In a toy robot's right leg, this link runs parallel to the thigh and keeps the sole level with the trunk while the leg swings ±12°. We make 100,000 a year.

Datum: the hip's axis at the leg's mid-plane. Outward is positive.
- Upper pivot: a 5 mm steel shaft, 17.5 behind the datum. It comes out of a pelvis boss whose face is at −15.2 and ends at +1. It is loose in the pelvis and can slide, and nothing else keeps it in.
- Lower pivot: a 3 mm steel pin, 17.5 behind and 68 below, between lugs at ±8.8.
- The thigh's screw post, 8.2 mm across and slightly thicker towards its root, stands 17.5 behind and 38.5 below, right between the pivots.
- The thigh's opening ends at +3.3 behind the hip and is ±9 wide at the knee.

Slack in these pivots lets the trunk lean, so keep it small. A push of 20 N fore or aft at the sole, 124 mm below the lower pivot, loads the link with about 140 N along its length. The pivots are greased.

A straight link would hit the screw post, so this one bows forward round it. The bow's middle lies 8.7 mm off the line of the pivots, and 140 N bend it with 1,220 N mm. The section is 8 mm deep, with 1.5 mm rims on a 1.8 mm web. With the direct pull that makes about 13 MPa, against 42 at which ABS yields.

Slack matters more than strength. Both bores have 0.1 mm of play on the diameter and bear on straight lands 5 mm long. Beyond the lands they open slightly, so that the mould's pins release.

The upper bore is blind and ends 0.3 mm past the shaft's end. The link itself thus keeps the shaft from sliding out, with no clip. At the knee the link is 17 mm wide and sits between the lugs with 0.3 mm on each side.

It is injection moulded, parted through the web, so that both pockets and both bores draw along the pivots.

CAD program (build123d, mm):

```python
"""Leg link right."""

import math
from functools import cache
from build123d import *

HIP_Z = 192
KNEE_Z = 124  # like the hip's, a height above the floor
LEG_X = 47
THIGH = HIP_Z - KNEE_Z
DRAFT = 0.6
LINK_PLAY = 0.1
BACK = Plane.XZ  # its levels count toward the back
SIDE = Plane.YZ  # the link's parting plane; its levels count outward
LINK_Y, LINK_SHAFT, LINK_PIN = -17.5, 5, 3
LINK_SHAFT_L, LINK_EYE, LINK_LAND = 96, 9.6, 5  # one steel shaft runs through the pelvis and carries both links
LINK_SIDE = [(-22.8, 5.3), (-22.8, -7), (-12.8, -27), (-12.8, -45), (-22.8, -55), (-22.8, -73.3), (-12.2, -73.3), (-12.2, -58), (-4.8, -49),
             (-4.8, -25), (-12.2, -7), (-12.2, 5.3)]
LINK_BACK = [(-15, 7), (-15, -9), (-9, -16), (-8.5, -44), (-8.5, -75), (8.5, -75), (8.5, -46), (3, -14), (3, 7)]
LINK_W = 8.5  # half its width at the knee


def eased(line, soft, closed):
    """Poles of the parabolas that round a polyline's corners over soft mm, or wholly if soft is None."""
    poles, legs = [], list(zip(line, line[1:] + line[:closed]))
    for k, (a, b) in enumerate(legs):
        step = (b - a) * (min(soft / (b - a).length, 0.4) if soft else 0.5)
        start = a if k == 0 and not closed else a + step
        end = b if k == len(legs) - 1 and not closed else b - step
        poles += [start, (start + end) / 2, end, b] if soft else [start if k == 0 else end, b]
    return poles + poles[:1] if closed else poles[:-1]


def curve(poles):
    return Wire([Edge.make_bezier(*poles[k:k + 3]) for k in range(0, len(poles) - 2, 2)])


def winding(corners):
    """1 if a polygon runs anticlockwise, else -1."""
    return 1 if sum(a[0] * b[1] - a[1] * b[0] for a, b in zip(corners, corners[1:] + corners[:1])) > 0 else -1


def turned(plane, at, *steps):
    """A round body about the plane's normal through at: (diameter, level) from one end to the other."""
    profile = Wire.make_polygon([(0, 0, steps[0][1]), *((d / 2, 0, level) for d, level in steps), (0, 0, steps[-1][1])])
    return plane * Pos(*at) * Rot(Z=37) * Solid.revolve(Face(profile), 360, Axis.Z)


def grown(corners, by):
    """A polygon with every side moved outward."""
    normals = [Vector(b[1] - a[1], a[0] - b[0]).normalized() * winding(corners) for a, b in zip(corners, corners[1:] + corners[:1])]
    return [tuple(Vector(*p) + (m + n) * (by / (1 + m.dot(n))))[:2] for p, m, n in zip(corners, normals[-1:] + normals, normals)]


def pad(plane, outline, root, tip, draft=DRAFT):
    """A prism on an outline (a sketch, or a polygon's corners), which narrows by its draft from root to tip."""
    face, high = Face(Wire.make_polygon(outline[::winding(outline)])) if isinstance(outline, list) else outline.faces()[0], abs(tip - root)
    prism = Solid.extrude_taper(face, (0, 0, high), draft) if draft else Solid.extrude(face, (0, 0, high))
    return plane.offset(root) * (prism if tip > root else prism.mirror(Plane.XY))


def round_pad(plane, corners, root, tip, soft=None, draft=DRAFT):
    """The same, with its corners rounded."""
    shrunk = grown(corners, -abs(tip - root) * math.tan(math.radians(draft)))
    return Solid.make_loft([curve(eased([plane.from_local_coords((*p, level)) for p in points], soft, True))
                            for points, level in ((corners, root), (shrunk, tip))], True)


def link_bores():
    """Both bear on a straight land under the link's web. The upper one is blind, and keeps the shaft from sliding out."""
    face, end, upper, lower = LINK_BACK[0][0], LINK_SHAFT_L / 2 + 0.3 - LEG_X, LINK_SHAFT + LINK_PLAY, LINK_PIN + LINK_PLAY
    return [turned(SIDE, (LINK_Y, 0), (upper + 1.2, face), (upper + 0.3, face + 0.5), (upper, end - LINK_LAND), (upper, end)),
            turned(SIDE, (LINK_Y, -THIGH), (lower + 0.4, -LINK_W), (lower, -LINK_LAND / 2), (lower, LINK_LAND / 2), (lower + 0.4, LINK_W))]


@cache
def make_leg_link_right():
    """With the thigh it makes a parallelogram that keeps the sole flat. It bows round the thigh's rear screw."""
    with BuildPart() as link:
        for way in (1, -1):
            add(round_pad(SIDE, LINK_SIDE, 0, way * 16, 4))
            add(round_pad(SIDE, grown(LINK_SIDE, -1.5), way * 17, way * 0.9, 3), mode=Mode.SUBTRACT)
        add([turned(SIDE, (LINK_Y, z), (LINK_EYE - 0.4, -16), (LINK_EYE, 0), (LINK_EYE - 0.4, 16)) for z in (0, -THIGH)])
        add(link_bores(), mode=Mode.SUBTRACT)
        add(pad(BACK, LINK_BACK, 0, 30, 0), mode=Mode.INTERSECT)
    return link.part


result = make_leg_link_right()
```
